A toothed belt drives a robot's wrist along the right side of its forearm. This cover keeps rubber dust out and fingers away, and comes off for belt changes.

Origin on the wrist's bend axis; x forward, z up; mm.
- Pad on the forearm: the taut outline round six circles (x, z, radius): 0, 0, 56; −204, 59, 23; −255, 52, 30; −339, 0, 30; −347, −60, 22; −296, −59, 23. Its rim is at least 9 wide, under a 0.5 gasket.
- Ten M4 threads, 4.5 inside the edge. By circle, at angles from x toward z: first −80°, 0°, 75°; second 85°; third 115°; fourth 150°; fifth 225°; sixth 272°. The other two are midway along the straights that touch the first circle.
- Pulley and end screw stand 13.2 above the pad and turn.
- 2,000 a year.

A shallow dome with a long curved edge suits injection moulding, and the volume pays for the mould. ABS is tough enough for knocks and needs no paint, as the colour is in the plastic.

The wall is 2.5 mm throughout. The dome stands 17 mm above the gasket, so its inside is 0.5 + 14.5 = 15 mm above the pad and clears the end screw by 1.8 mm. The sides lean by 3° for release, and the top edge has a 6 mm radius.

A flat brim follows the pad's outline and presses on the gasket. Where the wall turns into it there is a 1.25 mm radius outside and 2.5 mm inside, as a sharp corner would crack when the screws pull. Those radii would tilt the screw heads, so each of the ten holes has a flat seat 7.5 mm across. The holes are about 5 mm, which gives M4 screws room for shrinkage over a cover more than 400 mm long.

CAD program (CadQuery, mm):

```python
"""Right cover.

The origin is on the forearm's centreline, 640 mm behind the bend axis: x forward, y to the left, z up.
The pad's face lies at y = -93, and the dome rises toward -y.
"""

import math
import cadquery as cq

FORE_L = 640
FORK_R = 56
FORK_SIDE = 93
RIM = 9
GASKET_T, COVER_H, COVER_WALL, COVER_SEAT = 0.5, 17, 2.5, 7.5
COVER_Y, COVER_EDGE, COVER_DRAFT = FORK_SIDE + GASKET_T, 6, 3


def tangents(rounds, grow=0):
    """For circles (a, b, radius), counter-clockwise: start, middle and end of the arc that a taut line leaves on each."""
    rounds = [(a, b, r + grow) for a, b, r in rounds]
    normals = [math.atan2(q[1] - p[1], q[0] - p[0]) - math.acos((p[2] - q[2]) / math.dist(p[:2], q[:2])) for p, q in zip(rounds, rounds[1:] + rounds[:1])]
    arcs = []
    for k, (a, b, r) in enumerate(rounds):
        swept = (normals[k] - normals[k - 1]) % math.tau
        arcs.append([(a + r * math.cos(t), b + r * math.sin(t)) for t in (normals[k - 1] + f * swept for f in (0, 0.5, 1))])
    return arcs


def outline(plane, rounds, grow=0):
    """That line as a closed wire on a workplane."""
    arcs = tangents(rounds, grow)
    line = plane.moveTo(*arcs[0][0]).threePointArc(arcs[0][1], arcs[0][2])
    for start, middle, end in arcs[1:]:
        line = line.lineTo(*start).threePointArc(middle, end)
    return line.close()


def cover_plane(height=0):
    """The cover's parting plane, or one at a height outward from it."""
    return cq.Workplane("XZ", origin=(0, -COVER_Y - height, 0))


def slab(rounds, start, end, edge, grow=0):
    """An outline drawn outward with draft; edge rounds its far rim."""
    base = outline(cover_plane(start), rounds, grow)
    far = outline(base.workplane(offset=end - start), rounds, grow - (end - start) * math.tan(math.radians(COVER_DRAFT)))
    return far.loft(ruled=True).faces("<Y").edges().fillet(edge)


def blended(first, second, radius):
    """Two bodies joined, with a fillet where they meet."""
    whole = first.union(second)
    ledge = whole.faces("|Y").faces("<Y[1]").val()
    return whole.newObject(ledge.innerWires()[0].Edges()).fillet(radius)


RIGHT_PAD = [(FORE_L, 0, FORK_R), (436, 59, 23), (385, 52, 30), (301, 0, 30), (293, -60, 22), (344, -59, 23)]

# Screws at the corners (pad circle, angle), and halfway along the two long sides
RIGHT_BOLTS = []
for k, a in [(0, -80), (0, 0), (0, 75), (1, 85), (2, 115), (3, 150), (4, 225), (5, 272)]:
    x, z, r = RIGHT_PAD[k]
    RIGHT_BOLTS.append((x + (r - RIM / 2) * math.cos(math.radians(a)), z + (r - RIM / 2) * math.sin(math.radians(a))))
arcs = tangents(RIGHT_PAD, -RIM / 2)
for p, q in ((arcs[0][2], arcs[1][0]), (arcs[-1][2], arcs[0][0])):
    RIGHT_BOLTS.append(((p[0] + q[0]) / 2, (p[1] + q[1]) / 2))


def at_bolts(tool):
    return cover_plane().pushPoints(RIGHT_BOLTS).eachpoint(lambda loc: tool.moved(loc), useLocalCoordinates=True)


# A domed cover's outside with its brim. The wall turns into the brim with a radius on both sides
dome = slab(RIGHT_PAD, 0, COVER_H, COVER_EDGE, grow=-RIM + 0.5)
brim = slab(RIGHT_PAD, 0, COVER_WALL, 1)
outside = blended(brim, dome, COVER_WALL / 2)

# The room in it
hollow = slab(RIGHT_PAD, -1, COVER_H - COVER_WALL, COVER_EDGE - COVER_WALL, grow=-RIM + 0.5 - COVER_WALL)
parting = outline(cover_plane(), RIGHT_PAD).extrude(-COVER_WALL)
room = blended(parting, hollow, COVER_WALL)

# The screws keep flat seats
seat = cq.Solid.makeCone(COVER_SEAT / 2, COVER_SEAT / 2 + 0.2, 1, cq.Vector(0, 0, COVER_WALL))

# Screw holes
hole = cq.Solid.makeCone(2.6, 2.5, 5, cq.Vector(0, 0, -1))

result = outside.cut(at_bolts(seat)).cut(room).cut(at_bolts(hole))
```
